Design the sample block of a 96-well thermal cycler. It should heat at 3 °C/s or more when bare, from 432 W, between 4 and 99 °C, and allow 20 °C between its ends.

Datum: centre of the block, Z = 0 on the modules below.

- **Tubes:** 0.2 ml, 12 x 8 at 9 mm pitch, in 17 degree cones with a 5.6 mm mouth at Z 13.
- **Skirted plates:** 111 x 75 mm free inside a skirt that reaches down to Z 2.3.
- **Tube tray:** rests loose round the wells at Z 1.5.
- **Gasket:** a ring, 104 x 73 inside and 114 x 82 outside, seals from below at Z 0.
- **Peltier modules:** six, 30 x 30 mm, at X 0 and ±36, Y ±17.5.
- **Clamp screws:** twelve M3 from below, 530 N each. For each column of modules: Y ±34.5, and 9 mm either side at Y 0.
- **Sensors:** six, 2 x 6 mm, from below.

The lid adds up to 300 N. Spills must drain, and users swab with ethanol. 3,000 a year.

Ramp speed sets the mass: 432 W at 3 °C/s allows 144 J/K, or 160 g of aluminium. A solid block would weigh far more, so each well has its own pillar, 6.5 mm across, on a 4 mm floor. The block comes to about 145 g, or 130 J/K, and 432 / 130 = 3.3 °C/s.

I mill it from 6061-T6, which conducts well and holds threads. The gaps between pillars are 2.5 mm wide and 9 mm deep, so they need thin cutters with a long reach, and light cuts.

Three ribs, 8 mm high with the floor, run lengthwise. They take the clamp threads, whose 7 mm holes would break through the floor, and the 6 mm sensor holes. The channels between them are open at both ends, so spills run out.

Each well is 10.5 mm deep, which leaves 2.5 mm of metal over the modules.

The well field measures 107 x 74 mm and fits inside a plate's skirt. Round it, a 1.5 mm flange of 114 x 82 mm covers the gasket, carries the tube tray and stays below the skirt.

The model, in build123d:

```python
"""Well block. The wells stand free on a ribbed floor, so that the block is light, drains at its ends and can be swabbed."""

import math
from build123d import *

sin, cos, tan = (lambda a, f=f: f(math.radians(a)) for f in (math.sin, math.cos, math.tan))
SIDES = (-1, 1)
DOWN = (Align.CENTER, Align.CENTER, Align.MAX)


def pairs(x, *others):
    """Places left and right of the middle."""
    return [(s * x, other) for other in others for s in SIDES]


BLOCK_H = 13
PITCH, COLUMNS, ROWS = 9, 12, 8
WELL_D, WELL_DEPTH, WELL_CONE = 5.6, 10.5, 17
WELL_FOOT = 3  # the last of the cone is drilled to the size of the cutter that finishes it
FIELD, FLANGE, FLANGE_T = (107, 74), (114, 82), 1.5  # the field fits inside the 111 x 75 skirt of an SBS plate, the flange lies below it
PILLAR_D, FLOOR_T, RIB_H, CHANNEL = 6.5, 4, 8, (PITCH / 2, (ROWS - 1) * PITCH / 2)
MODULE_PITCH = (36, 35)
COLUMN_XS = [i * MODULE_PITCH[0] for i in (-1, 0, 1)]
SENSOR_D = 2
LIMIT_XS = [x + PITCH / 2 for x in COLUMN_XS]
CLAMP_Y = 34.5
CLAMP_DEPTH = 7
CLAMPS = [(x + dx, y) for x in COLUMN_XS for dx, y in (*pairs(PITCH, 0), (0, -CLAMP_Y), (0, CLAMP_Y))]


def peg(d, h, draft=0.5):
    """A drafted boss or core pin, d across at its root on z = 0; a negative h hangs it."""
    return Solid.make_cone(d / 2, d / 2 - abs(h) * tan(draft), abs(h), Plane((0, 0, 0), z_dir=(0, 0, h)))


def slab(length, width, h, r=0, draft=0):
    """A block with its root on z = 0; a negative h hangs it."""
    with BuildPart() as block:
        with BuildSketch():
            RectangleRounded(length, width, r) if r else Rectangle(length, width)
        extrude(amount=abs(h), taper=draft)
    return block.part if h > 0 else block.part.mirror(Plane.XY)


PROBE_L = 6
PROBES = [(x, 0) for x in COLUMN_XS + LIMIT_XS]

with BuildPart() as block:
    add([slab(*FLANGE, FLANGE_T, 3), slab(*FIELD, RIB_H, 4)])
    with Locations(*[(0, s * sum(CHANNEL) / 2, FLOOR_T) for s in SIDES]):
        add(slab(FLANGE[0], CHANNEL[1] - CHANNEL[0], RIB_H), mode=Mode.SUBTRACT)
    with Locations((0, 0, BLOCK_H)), GridLocations(PITCH, PITCH, COLUMNS, ROWS):
        Cylinder(PILLAR_D / 2, BLOCK_H - FLOOR_T, align=DOWN)
        add(peg(WELL_D, -WELL_DEPTH, WELL_CONE / 2), mode=Mode.SUBTRACT)
        Hole(WELL_FOOT / 2, WELL_DEPTH)
    with Locations(*PROBES):
        Hole(SENSOR_D / 2 + 0.05, PROBE_L)
    with Locations(*CLAMPS):
        Hole(1.5, CLAMP_DEPTH)  # M3

result = block.part
```
